Two round leads, each 5 mm thick, leave the side of an 80 mm round servo joint through one opening. They must be gripped, sealed against dust and kept from kinking at the edge. Quantity: 1,500 a year.

Distances are radial, from the joint's axis:

- The opening is 20 mm wide and runs from 32 mm to the rim at 40 mm. It is open on one side until a cover closes it to a height of 7 mm.
- A cross groove at 35.4 mm, 3.4 mm wide, runs 1.7 mm past the opening on each side, with round ends.
- The leads lie 6 mm either side of the middle, at half height.
- A cable tie on each lead, inside the case, pulls against this part if the lead is tugged.
- Outside the case, stay within 45 mm of the axis.
- Case up to 83 °C.

Gripping and sealing both come from squeezing rubber, so one moulded EPDM block serves both leads.

It is 8 mm high when free, and the cover presses it to 7 mm, a squeeze of 12 %. Its two holes are 4.4 mm and grip the 5 mm leads by 12 %. A rib across the block fills the groove, so a tug that reaches it through the cable tie cannot pull it out.

The block runs from 32.5 to 38.7 mm. At the corners of a 20 mm opening the round rim lies at 38.73 mm, so the block ends just inside it. From there a sleeve runs out along each lead to 43 mm and tapers to 6.6 mm, so the lead bends over rubber and not over the metal edge. The sleeves' outer corners reach 44 mm from the axis.

The part in build123d (millimetres):

```python
"""Lead grommet.

x points outward along the leads, and x = 0 is the middle of the rib, 35.4 from the joint's axis; z = 0 is half height.
"""

from build123d import *

GROMMET_W = 20
GROMMET_IN = 32.5
GROMMET_OUT = 38.7
RIB_AT, RIB_W, SLEEVE_D, SLEEVE_TIP_D, SLEEVE_OUT = 35.4, 3.4, 7, 6.6, 43
LEAD_Y = 6
GROMMET_FREE_H, GROMMET_BORE = 8, 4.4  # the cover squeezes it 12 %, and it grips each lead by 12 %
MIN_Z = (Align.CENTER, Align.CENTER, Align.MIN)

with BuildPart() as grommet:
    with BuildSketch():
        with Locations(((GROMMET_IN + GROMMET_OUT) / 2 - RIB_AT, 0)):
            Rectangle(GROMMET_OUT - GROMMET_IN, GROMMET_W)
        SlotCenterToCenter(GROMMET_W, RIB_W, rotation=90)
    extrude(amount=GROMMET_FREE_H / 2, both=True)
    with Locations(Plane.YZ.offset(GROMMET_OUT - RIB_AT)):
        with Locations((-LEAD_Y, 0), (LEAD_Y, 0)):
            Cone(SLEEVE_D / 2 - 0.05, SLEEVE_TIP_D / 2, SLEEVE_OUT - GROMMET_OUT, align=MIN_Z)
            Hole(GROMMET_BORE / 2)

result = grommet.part
```
